Each leg of the motion platform stands on a universal joint. Your part joins the joint's cross to the leg's drive box.

Measure from the swing axis. The cross is 34 wide between your bearings, and its corners sweep a radius of 40. A 15 mm pin, 66 long, runs through it and stands 1 mm out of your part at each end. It turns in two tapered roller bearings, 15 × 35 × 11.75, with a 0.3 sealing disc on either side of each, all fitted from outside. The drive box's flat floor lies 58 above the axis. It has a 30 mm centring bore, 4 deep, and holes for four M6 screws on 56 (along the cross) × 23, which reach 9.5 into your part.

The cross's bearing blocks stand 37 to each side. Their rounded tops reach 22 above the axis, or 25.6 measured along the leg at its 29° lean at rest and up to 26.1 as it leans further, and the leg swings 25° toward either. Peak push is 9,500 N. We need 240 a year.

The pin's length sets the outer faces 64 apart. A gap of 35 leaves the cross 0.5 on each side, so each arm is 14.5 thick. A bearing with its two discs takes 12.35 of that, and a shoulder of about 2 remains behind it. The seats are bored 34.97 for a press fit, both in one holding, so that they line up.

The arms are 44 wide. At 25° of swing they still pass the blocks. Left sharp, the top plate's lower corners would then come down to 46 × cos 25° − 38 × sin 25° = 25.6: they would only just clear the tops at the lean at rest, and strike them by up to 0.5 when the leg leans further. So the plate's two lower end edges, 38 to each side, have a 3 mm chamfer, which lifts the lowest point to 46 × cos 25° − 35 × sin 25° = 26.9, 0.8 above the tops at their highest. The roof begins at 46, 6 above the cross's sweep. That leaves a 12 mm plate, enough for the 9.5 of M6 thread. A 3 mm spigot centres the drive box, and 8.5 radii lead the arms into the plate.

I mill it from C45 and blacken it. At peak push an arm above its seat carries 4,750 / (44 × 14.5) = 7.4 MPa.

The part in build123d (millimetres):

```python
"""Clevis."""

from build123d import *

PIVOT_OD = 35
PIVOT_B = 11.75
SEAL_DISC_T = 0.3
PIVOT_RELIEF = (30, 2.5)  # behind the seat's shoulder
BLOCK_W = 44
CLEVIS_W, CLEVIS_GAP, CLEVIS_ROOF, CLEVIS_TOP, CLEVIS_PLATE, CLEVIS_ROOT = 64, 35, 46, 58, 76, 8.5
CLEVIS_PILOT = (30, 3)
CLEVIS_SCREWS = (56, 23)
CLEVIS_CHAMFER = 3  # on the plate's lower end edges, which pass over the blocks at full swing
LEAD_IN = 0.5
PILOT_PLAY = 0.04
PIVOT_BORE = PIVOT_OD - 0.03  # P7 for the outer rings, in their thin-walled seats
UP = (Align.CENTER, Align.CENTER, Align.MIN)
DOWN = (Align.CENTER, Align.CENTER, Align.MAX)
SIDES = (Rot(0, 0, 0), Rot(0, 0, 180))
PIVOT_SEAT = PIVOT_B + 2 * SEAL_DISC_T


def hole(d, depth, lead_in=0.0):
    """A hole down from the current places, with a chamfer at its mouth."""
    Cylinder(d / 2, depth, align=DOWN, mode=Mode.SUBTRACT)
    if lead_in:
        Cone(d / 2, d / 2 + lead_in, lead_in, align=DOWN, mode=Mode.SUBTRACT)


def pivot_seat():
    hole(PIVOT_BORE, PIVOT_SEAT, LEAD_IN)
    hole(PIVOT_RELIEF[0], PIVOT_SEAT + PIVOT_RELIEF[1])


def spigot(d, height):
    """A pilot that stands on the current places, with its lead-in."""
    Cylinder(d / 2, height - LEAD_IN, align=UP)
    with Locations((0, 0, height - LEAD_IN)):
        Cone(d / 2, d / 2 - LEAD_IN, LEAD_IN, align=UP)


with BuildPart() as clevis:
    with BuildSketch(Plane.XZ) as outline:
        Circle(BLOCK_W / 2)
        Rectangle(BLOCK_W, CLEVIS_ROOF, align=(Align.CENTER, Align.MIN))
        with Locations((0, CLEVIS_ROOF)):
            Rectangle(CLEVIS_PLATE, CLEVIS_TOP - CLEVIS_ROOF, align=(Align.CENTER, Align.MIN))
        fillet([v for v in outline.vertices() if abs(v.Y - CLEVIS_ROOF) < 0.01 and abs(v.X) < BLOCK_W / 2 + 1], CLEVIS_ROOT)
        chamfer([v for v in outline.vertices() if abs(v.Y - CLEVIS_ROOF) < 0.01 and abs(v.X) > CLEVIS_PLATE / 2 - 1], CLEVIS_CHAMFER)
    extrude(amount=CLEVIS_W / 2, both=True)
    with Locations((0, 0, CLEVIS_ROOF)):
        Box(CLEVIS_PLATE, CLEVIS_GAP, CLEVIS_ROOF + BLOCK_W, align=DOWN, mode=Mode.SUBTRACT)
    with Locations(*(side * Pos(0, CLEVIS_W / 2, 0) * Rot(-90, 0, 0) for side in SIDES)):
        pivot_seat()
    with Locations((0, 0, CLEVIS_TOP)):
        spigot(CLEVIS_PILOT[0] - PILOT_PLAY, CLEVIS_PILOT[1])
        with GridLocations(*CLEVIS_SCREWS, 2, 2):
            hole(6, CLEVIS_TOP - CLEVIS_ROOF)

result = clevis.part
```
